A beech propeller is clamped to a petrol engine by four screws. Their heads would sink into the wood.

- Propeller hub: 46 mm across, flat face.
- Four M5 screws on a 29 mm circle, heads 8.5 mm across.
- The crankshaft's nose, 10 mm across, sticks out 3 mm beyond the hub face.
- Total clamping force about 5 kN, so that friction carries the engine's torque peaks. Beech takes some 9 MPa across the grain.
- It spins at up to 7,500 rpm, outdoors, and comes off at each propeller change.
- 100 a year.

The clamping force must be spread over the wood. Four bare heads bear on about 140 mm², and 5 kN there makes 36 MPa, four times what beech stands.

A plain disc of 44 mm, just inside the hub's edge, bears on about 1,340 mm² after its holes. The pressure falls to 3.7 MPa.

It is cut by laser from 4 mm aluminium 6061 sheet: flat, light on a spinning shaft, and free of rust. The thickness also exceeds the 3 mm by which the crankshaft's nose sticks out, so nothing stands above the disc but the screw heads.

The centre hole is 10.3 mm, which keeps the disc centred on the nose and so in balance. The four screw holes are 5.5 mm, loose enough that the nose alone does the centring.

The model, in FreeCAD:

```python
"""Pusher washer."""

import math
import FreeCAD as App
import Part
from FreeCAD import Vector

PUSHER_PCD = 29
PUSHER_BOSS_D = 44


def grid(dx, dy):
    return [(i * dx / 2, j * dy / 2) for i in (-1, 1) for j in (-1, 1)]


def ring(pcd):
    return grid(*(pcd * math.sqrt(0.5),) * 2)


d = PUSHER_BOSS_D
thick = 4
bore = 10.3
pcd = PUSHER_PCD
hole = 5.5

washer = Part.makeCylinder(d / 2, thick)
washer = washer.cut(Part.makeCylinder(bore / 2, thick))
for x, y in ring(pcd):
    washer = washer.cut(Part.makeCylinder(hole / 2, thick, Vector(x, y, 0)))

result = washer
Part.show(result)
```
